Vapour leaves our vacuum bowl through a fitting in its side wall, and this is the fitting. The wall is 2.5 mm thick with an inside radius of 118 mm, and has a round hole of 12.2 mm. Measure everything from the bowl's axis.

Inside, a rotor with tubes is lifted out past the fitting at a radius of 109.4 mm. Outside, a rubber hose of 8 mm bore pushes on in line with the hole; it is straight out to a radius of 154 mm and then bends down. The pump draws up to 1.9 m³/h, and the bowl goes down to 20 mbar, so the joint in the wall must be tight. The vapour is water or ethanol at up to 60 °C. The fitter can reach the fitting from both sides, but has nothing to grip on the smooth inside. Yearly need: 2,000.

The fitting goes in from the inside and is clamped by a nut outside. It is turned from stainless 316 and passivated, for the water and ethanol.

The head is 18 mm across and only 1.2 mm thick. On a 2 mm rubber washer its face lies at a radius of 115 mm, 5.6 mm clear of the tubes as they are lifted past. The washer also makes up for the curved wall, which departs from the flat head by 9²/(2 × 118) = 0.34 mm.

An M12 × 1 thread passes the 12.2 mm hole and stands out 7.7 mm beyond the wall, enough for a 6 mm nut. A 6 mm hexagon is broached into the bore from the head, so a key can hold the fitting while the nut is tightened.

The barb's crest is 9 mm, 1.12 times the hose's bore. The 6.1 mm bore leaves 0.65 mm of wall at the tip.

The part in CadQuery (millimetres):

```python
"""Suction port. z = 0 is the head's face on the washer, 116.25 mm from the bowl's axis; z points outward, along the hole."""

import math

import cadquery as cq

port_bore = 6.1
port_key = 6
port_shape = [(8.5, -1.2), (9, -0.7), (9, 0), (6, 0), (6, 12), (5, 13), (4.15, 13), (4.15, 25), (4.5, 26), (4.5, 27), (3.7, 33)]  # barb for hose of 8 bore


def turned(shape):
    """A solid of revolution about z through the (radius, z) points."""
    return (
        cq.Workplane("XZ")
        .polyline([(0, shape[0][1]), *shape, (0, shape[-1][1])])
        .close()
        .revolve(360, (0, 0), (0, 1))
    )


key = (
    cq.Workplane("XY", origin=(0, 0, port_shape[0][1]))  # a key holds it while the nut is tightened
    .polygon(6, port_key / math.cos(math.pi / 6))
    .extrude(port_key)
)

result = turned(port_shape).faces(">Z").workplane(origin=(0, 0, 0)).hole(port_bore).cut(key)
```
